A holding brake squeezes its lined disc between a moving armature and a fixed plate; this is the fixed plate. The lining is a ring from 54 to 68 mm across, pressed on with 312 N, and passes 3.3 N m into the plate. Three 7 mm spacers on a 76 mm circle support it, each with an M4 screw through it. A square hub, 44.3 mm over its rounded corners, must pass through the middle at assembly, and a plug of the motor's winding lies 4.5 mm in front of the spacers' ends. The yearly need is 10,000.

This is a flat ring with three holes, so it is pierced and blanked from S235 sheet in one die. Blanking leaves it slightly dished, and a dished plate would touch the lining on one edge only. Both faces are therefore ground flat, and nickel keeps them from rusting against the lining.

The outside is 88 mm, which leaves 3.75 mm of metal beyond the 4.5 mm screw holes. The bore is 47 mm: 1.35 mm clear of the hub's corners all round, and still well inside the 54 mm where the lining starts. The whole lining bears, at 312 N on 1,340 mm², or 0.23 MPa.

At 2.8 mm thick the plate stays 1.7 mm clear of the plug. Each span of 66 mm between spacers carries a third of the load, 104 N; taken as a free beam 20.5 mm wide, it sees about 32 MPa.

The model, in CadQuery:

```python
"""Brake plate."""

from math import cos, radians, sin
import cadquery as cq

CLEAR = {2: 2.4, 2.5: 2.9, 3: 3.4, 4: 4.5, 6: 6.6, 8: 9}  # ISO 273 medium
BRAKE_D = 88
BRAKE_CIRCLE = 76
BRAKE_CLOCK = 15
PLATE_T = 2.8
PLATE_BORE = 47


def polar(r, angle):
    return (r * cos(radians(angle)), r * sin(radians(angle)))


def circle_of(d, count, first):
    return [polar(d / 2, first + k * 360 / count) for k in range(count)]


SPACERS = circle_of(BRAKE_CIRCLE, 3, BRAKE_CLOCK)

plate = (
    cq.Workplane("XY")
    .circle(BRAKE_D / 2)
    .circle(PLATE_BORE / 2)
    .pushPoints(SPACERS)
    .circle(CLEAR[4] / 2)
    .extrude(PLATE_T)
)

result = plate
```
